Upper link of a robot's leg, from the hip drive to the knee, 153 mm away. Heights run outward from the drive's hub face.

Requirements:
- Hip: a hub 45 mm in diameter with a 9.96 mm pilot 3 mm high, and a screw head 7.6 mm wide on top of it. Six M3 threads on a 24 mm circle, one in line with the knee. A 3 mm dowel, 4.9 mm proud, stands 18 mm from the axis, on the side away from the knee.
- Knee: a hardened pin with an 8.025 mm seat, 10.5 mm long, pressed in from the hub side.
- The shin sweeps across from height 15 mm, with a 1 mm bush flange at the knee.
- Another link swings in the same plane. Stay within 22.6 mm of the hip axis, 10.1 mm of the knee axis and the tangents between.
- Peak loads: 24.7 N m at the hip, with 660 N of compression along the link.
- As light as practical; wet outdoors; 80 a year.

The shin leaves 14 mm of height at the knee, and I use all of it: 6061 plate, 14 mm thick, milled and anodised. It gives the pin its full grip and lets the six screw heads sink 6.5 mm, clear of the shin.

The outline tapers from a 22.5 mm radius, matching the hub, to 10 mm round the knee. Diamond and triangular windows take out some 40 g and leave edges 5 to 7 mm wide. The shin loads the knee pin 13.5 mm outside the thigh's middle plane. At the widest diamond, this offset, bending and compression together give about 40 MPa, so strength is ample. The windows' corners are 1.6 mm in radius. They are milled half way from each face, so that a short, thin cutter reaches.

Friction under six screws at 1.7 kN holds about 24.5 N m at a coefficient of 0.2, just short of the peak. The dowel takes the rest, which grows to about 350 N if the coefficient is only 0.15. A 10 mm hole right through fits the pilot and clears its screw head. There are also two 3 mm holes near the knee and a small blind hole in one edge.

CAD program (CadQuery, mm):

```python
"""Thigh."""

from math import acos, asin, cos, degrees, radians, sin
import cadquery as cq

CLEAR = {2: 2.4, 2.5: 2.9, 3: 3.4, 4: 4.5}  # clearance holes
LEAD_IN = 0.3
PIN_FIT = 0.02  # the dowel's hole is so much over the dowel, which slips in
THIGH_L = 153


def polar(r, angle, start=(0, 0)):
    return start[0] + r * cos(radians(angle)), start[1] + r * sin(radians(angle))


THIGH_T, THIGH_ROOT_R, THIGH_END_R, WINDOW_R = 14, 22.5, 10, 1.6
THIGH_DIAMONDS = [(29, 45, 59, 13.5), (73, 84.5, 94.5, 9.5), (106.5, 115.5, 123.5, 6.5)]  # start, widest place, end, half width
THIGH_TRIANGLES = [((18, 15.5), (24, 5), (34.5, 14.2)), ((56, 12.2), (64, 3), (73, 10.8)), ((94.5, 8.8), (100, 2.2), (105.5, 8))]
THIGH_SPOT, THIGH_SPOT_D, THIGH_MARK_X, THIGH_MARK_D, THIGH_MARK_DEPTH = (128, 5), 3, 17, 1.5, 3
HUB_SCREW_R, HUB_SCREWS, HUB_SINK_D, HUB_SINK = 12, 6, 6, 6.5
HUB_PILOT_D = 10
DOWEL_D = 3
DOWEL_R = 18
DOWEL_DEPTH = 6
PIVOT_D = 8
SEAT_LEAD = 0.5


def taper(x0, r0, x1, r1):
    """Two circles on the x axis and their tangents."""
    angle = degrees(acos((r0 - r1) / (x1 - x0)))
    a, b, c, d = polar(r0, angle, (x0, 0)), polar(r0, -angle, (x0, 0)), polar(r1, -angle, (x1, 0)), polar(r1, angle, (x1, 0))
    return cq.Workplane("XY").moveTo(*a).threePointArc((x0 - r0, 0), b).lineTo(*c).threePointArc((x1 + r1, 0), d).close()


def lattice(diamonds, triangles):
    """Diamond windows along a link, with pairs of triangles between them."""
    shapes = [[(a, 0), (m, -h), (b, 0), (m, h)] for a, m, b, h in diamonds] + [[(x, s * y) for x, y in corners] for corners in triangles for s in (1, -1)]
    return [cq.Workplane("XY").polyline(corners).close().extrude(THIGH_T).edges("|Z").fillet(WINDOW_R) for corners in shapes]


def blind(d, depth, core, past, place):
    """A blind hole from z = 0 upward, reamed to that depth and drilled on at its core size."""
    section = [(0, 0), (d / 2, 0), (d / 2, depth), (core / 2, depth), (core / 2, depth + past), (0, depth + past + 0.3 * core)]
    return cq.Workplane("XZ", origin=place).polyline(section).close().revolve(360, (0, 0, 0), (0, 1, 0))


def seat_hole(d, z0, z1, place, lead=SEAT_LEAD):
    """A through hole with a lead-in at each end."""
    r = d / 2
    section = [(0, z0), (r + lead, z0), (r, z0 + lead), (r, z1 - lead), (r + lead, z1), (0, z1)]
    return cq.Workplane("XZ", origin=place).polyline(section).close().revolve(360, (0, 0, 0), (0, 1, 0))


THIGH_LEAN = degrees(asin((THIGH_ROOT_R - THIGH_END_R) / THIGH_L))
# a small blind hole in one edge, near the root
thigh_mark = (
    cq.Workplane("XZ", origin=(THIGH_MARK_X, THIGH_ROOT_R, THIGH_T / 2))
    .circle(THIGH_MARK_D / 2)
    .extrude(THIGH_MARK_DEPTH)
    .rotate((0, 0, 0), (0, 0, 1), -THIGH_LEAN)
)

part = taper(0, THIGH_ROOT_R, THIGH_L, THIGH_END_R).extrude(THIGH_T)
for window in lattice(THIGH_DIAMONDS, THIGH_TRIANGLES):
    part = part.cut(window)

part = (
    part.faces("|Z").edges().chamfer(LEAD_IN)
    .faces(">Z").workplane(origin=(0, 0, 0))
    .hole(HUB_PILOT_D)
    .polarArray(HUB_SCREW_R, 0, 360, HUB_SCREWS)
    .cboreHole(CLEAR[3], HUB_SINK_D, HUB_SINK)
    .pushPoints([THIGH_SPOT, (THIGH_SPOT[0], -THIGH_SPOT[1])])
    .hole(THIGH_SPOT_D)
)

result = (
    part.cut(seat_hole(PIVOT_D, 0, THIGH_T, (THIGH_L, 0, 0)))
    .cut(blind(DOWEL_D + PIN_FIT, DOWEL_DEPTH, DOWEL_D - 0.2, 0.5, (-DOWEL_R, 0, 0)))
    .cut(thigh_mark)
)
```
